- Job: the upright front of a rail carriage; everything else hangs on it.
- Datum: middle of the top front edge; x along the rail, z down.
- Behind it, flush at the top: a 12.7 mm plate, 1/4-20 screws at x 0, ±152, ±279, z 6.35.
- Below that: a 22.2 mm square bar, 3/8-16 screws at x ±165, ±273, z 23.8.
- Roller blocks behind, 3/8-16 screws: x ±257.5 and ±295.5 at z 60; x ±257.5 at z 226; x ±295.5 at z 238. The lowest blocks end at z 251.
- End plates at x ±305, 1/4-20 screws at z 6.35, 73, 124, 175, 225.
- Four 3/8 in studs at x ±57, z 23.8 and 201.8. They carry 900 N down; the upper two pull 250 N each.
- A bar behind the lower studs, 1/4-20 screws at x ±32. No screw head may stand proud in front.
- Mass: 6 kg at most. 120 a year.

The mass limit settles the material. A plate of 610 × 251 × 12.7 mm weighs 5.2 kg in aluminium 6061-T6 and would weigh 15 kg in steel. It is milled from stock plate and anodised, with the threads masked.

The 12.7 mm thickness comes from the edges. A 1/4-20 thread in the middle of each end leaves 3.2 mm of metal on both sides, and the threads run 15 mm deep. The same thickness takes the 3/8 in flat heads: their cones sink 4.6 mm and leave 8 mm of straight hole.

All screws through the front are countersunk, except the two for the rear bar. Those have cap heads in counterbores 6.5 mm deep. The stud holes are plain, 10.3 mm.

The outer block screws sit 13 mm from the nearest end screws, so the countersinks clear the edge threads. The plate also has some spare holes of 5 and 9.5 mm.

The part in CadQuery (millimetres):

```python
"""Front plate. The origin is the middle of the top front edge; z points up here, so depths below that edge are negative."""

import cadquery as cq

IN = 25.4
SIDES = (-1, 1)
# 1/4-20
UNC4_D, UNC4_PITCH, UNC4_DRILL = IN / 4, IN / 20, 5.1
UNC4_CLEAR, UNC4_FLAT = 6.75, 12
# 3/8-16
UNC6_CLEAR, UNC6_FLAT = 10.3, 18.3
SINK_ANGLE = 82
BODY_L = 610
BODY_H = 251
T = IN / 2
HALF = BODY_L / 2
BAR = 7 / 8 * IN  # reinforcing and backing bars
BAR_C = T + BAR / 2
BACKING_X = 32
BACKING_SINK = 6.5
COUNTER_D = 11
SEAM_X = (152, 279)
BAR_FRONT_X = (165, 273)
END_FRONT_Z = (-T / 2, -73, -124, -175, -225)
SMALL_DEPTH = 15
SPARE_D = 5
SPARE_LARGE_D = 9.5
STUD_X, STUD_PITCH = 57, 178
MID_Z = -BAR_C - STUD_PITCH / 2
BLOCK_L = 57
BLOCK_SCREW = 19
BLOCK_X = HALF - BLOCK_L / 2
UPPER_Z = -60
LOWER_H, LOWER_STAGGER = 1.5 * IN, 6


def both(*sizes):
    return [side * size for size in sizes for side in SIDES]


# (x, z) points on the front face
SEAM = [(x, -T / 2) for x in (0, *both(*SEAM_X))]
BAR_FRONT = [(x, -BAR_C) for x in both(*BAR_FRONT_X)]
UPPER = [(x + dx, UPPER_Z) for x in both(BLOCK_X) for dx in both(BLOCK_SCREW)]
LOWER = [
    (s * (BLOCK_X + k * BLOCK_SCREW), LOWER_H / 2 - k * LOWER_STAGGER - BODY_H)
    for s in SIDES
    for k in SIDES
]
STUDS = [(x, MID_Z + z) for z in (STUD_PITCH / 2, -STUD_PITCH / 2) for x in both(STUD_X)]
BACKING_Z = MID_Z - STUD_PITCH / 2
BACKING = [(x, BACKING_Z) for x in both(BACKING_X)]
SPARE_LARGE = [(x, z) for x in both(76) for z in (-118, -175, -232)]
SPARE = [(x, z) for x in both(298.5) for z in (-86, -144)] + [(140, -41), (165, -41), (190, -31)]
END_FRONT = [(0, z) for z in END_FRONT_Z]  # on both ends, from the middle of the thickness

plate = cq.Workplane("XY", origin=(0, 0, -BODY_H)).box(
    BODY_L, T, BODY_H, centered=(True, False, False)
)

# holes through the front face
plate = (
    plate.faces("<Y").workplane(origin=(0, 0, 0))
    .pushPoints(SEAM).cskHole(UNC4_CLEAR, UNC4_FLAT, SINK_ANGLE)
    .pushPoints(BAR_FRONT + UPPER + LOWER).cskHole(UNC6_CLEAR, UNC6_FLAT, SINK_ANGLE)
    .pushPoints(STUDS).hole(UNC6_CLEAR)
    .pushPoints(BACKING).cboreHole(UNC4_CLEAR, COUNTER_D, BACKING_SINK)
    .pushPoints(SPARE_LARGE).hole(SPARE_LARGE_D)
    .pushPoints(SPARE).hole(SPARE_D)
)

# blind hole in the top edge
plate = plate.faces(">Z").workplane(origin=(247, T / 2, 0)).hole(SPARE_D, T)

# tapped holes in both ends
for side, face in zip(SIDES, ("<X", ">X")):
    plate = (
        plate.faces(face).workplane(origin=(side * HALF, T / 2, 0))
        .pushPoints(END_FRONT).hole(UNC4_D, SMALL_DEPTH)
        .pushPoints(END_FRONT).hole(UNC4_DRILL, SMALL_DEPTH + 2 * UNC4_PITCH)
    )

result = plate
```
